- Sets how deep a ring gear meshes with its pinion in a robot's wrist joint. The fitter chooses the thickness on the bench.
- It lies between the gear's flat back and the inner ring of a roller bearing. Everything is concentric with the joint.
- A hub's pilot, 42 mm across, passes through the middle.
- Twelve M4 screws on a 53 mm circle draw the gear toward the hub, and so clamp the bearing ring.
- The bearing ring's face starts at 61 mm diameter, beyond its chamfer, and the gear's back face ends at 68 mm. The hub's face lies 0.1 mm below the bearing's.
- Peak joint torque: 68 N m, either way.
- Gear grease; must not creep or rust.
- One per robot, 800 robots a year.

The shim is squeezed and passes the joint's torque by friction, which is little for steel, but its thickness is what sets the mesh. So it is cut from stainless shim stock, whose thickness is already close and which won't rust. It has no bends and needs no tool: a laser cuts one outline from whatever thickness is wanted. The nominal is 0.5 mm, with a range round it.

The outside is 68 mm, like the gear's back. It then bears on the bearing ring from 61 to 68 mm, a band just over 3 mm wide, and clamps it all round. The bore of 42.4 mm slips over the pilot with 0.2 mm to spare on each side.

Twelve holes of 4.5 mm let the M4 screws through. They leave 3 mm of metal toward the bore and 5 mm toward the rim, so the ring stays in one piece when handled.

The model, in OpenSCAD:

```openscad
// Bend shim.

$fn = 192;

SHIM = 0.5;  // shims are picked by thickness, to set each angle gear's mesh
CLEAR = 4.5;
HUB_PILOT = 42;
HUB_PCD = 53;
HUB_SCREWS = 12;
outer = 68;
inner = HUB_PILOT + 0.4;

module shim() {
    linear_extrude(SHIM)
        difference() {
            circle(d = outer);
            circle(d = inner);
            for (k = [0 : HUB_SCREWS - 1])
                rotate(360 * k / HUB_SCREWS)
                    translate([HUB_PCD / 2, 0])
                        circle(d = CLEAR);
        }
}

shim();
```
